- **Job:** carry a safety laser scanner of 0.23 kg in the corner of a mobile robot. The scanner is taken off for service and must return to its aim without adjustment.
- **Datum:** the scanner's axis, on the top of the steel shelf below; +x is the way it looks.
- **Scanner:** base 60 x 60 mm, seated 50 mm above the shelf. Two M4 screws come down through its ears at (0, ±38). A round hole at (-14, -22) and a slot at (16, 22) in its base take 4 mm dowels with 0.04 mm of play. Its plug, 14 mm across, leaves the back 28 mm above the base and ends at x -48.
- **Shelf:** two M5 threads at (-58, ±20), to be reached from above with the scanner in place.
- **Environment:** indoor, with vibration from floor joints.
- **Quantity:** 200 a year.

Aim decides this part. Two dowels 53 mm apart, with 0.04 mm of play, hold the direction within about 0.04°, so the scanner can come off and go back unadjusted. Their holes are reamed 0.02 mm under size, since they go right through and only the fit holds the pins.

The shape is a Z of 5 mm mild steel, laser cut and bent twice. The foot points backward, beyond the scanner's plug, which leaves both M5 screws open to a key from above. The top runs forward under the scanner to x 26. At 92 mm wide it reaches 8 mm past the ear screws.

The sheet is thick for 0.23 kg. The top is held along one edge only, so the thickness keeps it stiff, and it gives the M4 threads and the dowels 5 mm of length. Powder coat protects it.

The part in CadQuery (millimetres):

```python
"""Scanner bracket."""

import cadquery as cq

SCANNER = (60, 60, 45)
SCANNER_Z = 238
SCANNER_EAR, SCANNER_BRACKET_T, SCANNER_DOWEL, SCANNER_DOWELS = 38, 5, (4, 10), [(-14, -22), (16, 22)]  # the dowels keep the scanner's aim when it is taken off for service
SCANNER_DOWEL_PRESS = 0.02  # the dowels stand in through holes, and only their fit holds them
SHELF_T = 8
SHELF_Z = 180
SHELF_TOP = SHELF_Z + SHELF_T
CLEAR = {3: 3.4, 4: 4.5, 5: 5.5, 6: 6.6, 8: 9, 10: 11, 12: 13.5}  # clearance holes, ISO 273

SCANNER_FEET = [(-58, -20), (-58, 20)]


def make_scanner_bracket():
    """Origin under the scanner's axis, on the shelf."""
    t = SCANNER_BRACKET_T
    top, web = SCANNER_Z - SHELF_TOP - t / 2, -SCANNER[0] / 2 - 2
    return (
        cq.Workplane("XZ")
        # underside, from the foot to the scanner's end
        .moveTo(web - 34, 0)
        .hLineTo(web - 1.5 * t)
        .tangentArcPoint((2 * t, 2 * t))
        .vLineTo(top - 1.5 * t)
        .tangentArcPoint((t, t))
        .hLineTo(SCANNER[0] / 2 - 4)
        # and back along the upper side
        .vLine(t)
        .hLineTo(web + 1.5 * t)
        .tangentArcPoint((-2 * t, -2 * t))
        .vLineTo(2 * t)
        .tangentArcPoint((-t, -t))
        .hLineTo(web - 34)
        .close()
        .extrude(SCANNER_EAR + 8, both=True)
        .faces(">Z")
        .workplane(origin=(0, 0, 0))
        .pushPoints([(0, -SCANNER_EAR), (0, SCANNER_EAR)])
        .hole(4)
        .pushPoints(SCANNER_DOWELS)
        .hole(SCANNER_DOWEL[0] - SCANNER_DOWEL_PRESS)
        .pushPoints(SCANNER_FEET)
        .hole(CLEAR[5])
    )


result = make_scanner_bracket()
```
